Beside each drive wheel of an indoor cargo robot, a motor drive board is mounted on an upright 4 mm steel frame wall. Design the tray that lies between board and wall. It passes the board's heat to the wall and, with a separate lid that closes its front and both ends, keeps out wheel dust.

Datum is the board's centre on the wall's face; x runs along the wall, y up.

- Board: 130 × 100 mm, 3.2 mm holes at x ±60, y ±45. A soft thermal pad, 90 × 30 mm, fills the 5 mm gap between board and tray.
- Cables cross 45 mm off the wall, each in a grommet for a 20 mm hole: from above at x 30 and −50, from below at x −16, 50 and −50.
- Room: 150 mm along, 130 mm high, 80 mm off the wall.

One design must serve both sides of the robot. The wall can be tapped. 1,000 a year.

Heat has to cross from the pad into the wall, so the base must be flat, thin and a good conductor: 1.5 mm aluminium 5052, laser cut and bent. It is left uncoated.

Cables come only from above and below, so only those two sides are folded up. The ends stay open for the lid to close, which saves two bends and corner joints. Inside, 113 mm between the sides leaves the 100 mm board 6.5 mm above and below. At 137 mm the length covers the board with 3.5 mm at each end.

The sides are 62 mm high. The 20 mm holes, centred 45 mm up, end at 55 mm, which leaves 7 mm of metal to the edge. The grommets snap in before the tray is mounted.

Four 3.4 mm holes match the board's. One M3 screw at each corner clamps board, spacer and tray to the tapped wall, which also presses the base flat against the steel.

The model, in CadQuery:

```python
"""Drive tray. Under a drive board, whose heat it passes to the frame; the cables come in through its two walls."""

import cadquery as cq

CLEAR = {3: 3.4, 4: 4.5, 5: 5.5, 6: 6.6, 8: 9, 10: 11, 12: 13}  # clearance holes, ISO 273


def pair(half):
    return -half, half


SHELL_T = 1.5
DRIVER_HOLES = [(x, y) for x in pair(60) for y in pair(45)]
DRIVER_PORTS = {"supply": (30, 39), "motor": (-16, -39), "control": (-58, 22), "feedback": (-40, 41), "brake": (48, -39), "resistor": (59, -8)}
TRAY_HALF_L = 68.5
TRAY_HALF_W = 58
TRAY_H = 62
BEND_R = 2
WAY_D = 20
WAY_H = 45
WAY_X = 50
TRAY_WAYS = {1: (DRIVER_PORTS["supply"][0], -WAY_X), -1: (DRIVER_PORTS["motor"][0], *pair(WAY_X))}


def trough(half_w, floor, radius):
    """A block from the floor up to the tray's rim, with its two long bottom edges rounded."""
    return (
        cq.Workplane("XY")
        .box(2 * TRAY_HALF_L, 2 * half_w, TRAY_H - floor, centered=(True, True, False))
        .faces("<Z")
        .edges("|X")
        .fillet(radius)
        .translate((0, 0, floor))
    )


tray = (
    trough(TRAY_HALF_W, 0, BEND_R + SHELL_T)
    .cut(trough(TRAY_HALF_W - SHELL_T, SHELL_T, BEND_R))
    .pushPoints(DRIVER_HOLES)
    .circle(CLEAR[3] / 2)
    .cutThruAll()
)

for side, xs in TRAY_WAYS.items():
    ways = (
        cq.Workplane("XZ", origin=(0, side * TRAY_HALF_W, 0))
        .pushPoints([(x, WAY_H) for x in xs])
        .circle(WAY_D / 2)
        .extrude(2, both=True)
    )
    tray = tray.cut(ways)

result = tray
```
